At each end, a pair of blades in a gas switch is squeezed onto its contact by two coil springs, and this part runs through blades and springs and takes their pull. On a contact the blades' inner faces are 32 mm apart; each blade is 8 mm thick with a Ø8.2 hole, and outside it sits a spring of 10 mm inner diameter that gives the right 122 N only when it is 18 mm long. A nut with an M6 thread 9.5 mm deep closes each end, and must come to the same place every time without measuring; 3,600 are needed a year, for use in SF6.

The spring force depends on length, so the pin itself must set it. I make a Ø8 stud with a shoulder at each end for the nuts to seat on. The distance between shoulders follows from the stack: 32 + 2 × 8 + 2 × 18 = 84 mm. A fitter wets the threads with thread-locking compound and tightens the nuts until they stop. Without the compound, the shocks of switching could shake a nut loose: the blades would lose their grip, and metal would drop among live parts.

Beyond each shoulder is an M6 thread, ending 8 mm out, which fits the nut's 9.5 mm. A relief, Ø4.4 and 2 mm wide, lets the thread run out before the shoulder so that the nut seats squarely. Even there the springs' 122 N adds only 122 / 15.2 = 8 MPa.

Stainless 303 turns freely from bright bar and needs no plating that could flake among the contacts. The Ø8 body runs in the blades' holes with 0.2 mm of play.

CAD program (OpenSCAD, mm):

```openscad
// Contact pin. A stud with a shoulder and a thread at each end; its middle is z = 0.

$fn = 96;

CONTACT_T = 32;
BLADE_T = 8;
PIN_D = 8;
PIN_THREAD = 6;
PIN_THREAD_L = 8;
PIN_RELIEF = [4.4, 2];  // diameter, length
SPRING_L = 18;
PACK_HALF = CONTACT_T / 2 + BLADE_T;
PIN_L = 2 * (PACK_HALF + SPRING_L);

r = PIN_D / 2;
thread = PIN_THREAD / 2;
relief = PIN_RELIEF[0] / 2;
shoulder = PIN_L / 2;
start = shoulder + PIN_RELIEF[1];
end = shoulder + PIN_THREAD_L;
chamfer = 0.7;

// The upper end of the section, as [radius, z], from the shoulder to the tip.
upper = [
    [r, shoulder],
    [relief, shoulder],
    [relief, start],
    [thread, start],
    [thread, end - chamfer],
    [thread - chamfer, end],
    [0, end]
];
lower = [for (i = [len(upper) - 1 : -1 : 0]) [upper[i][0], -upper[i][1]]];

rotate_extrude()
    polygon(concat(upper, lower));
```
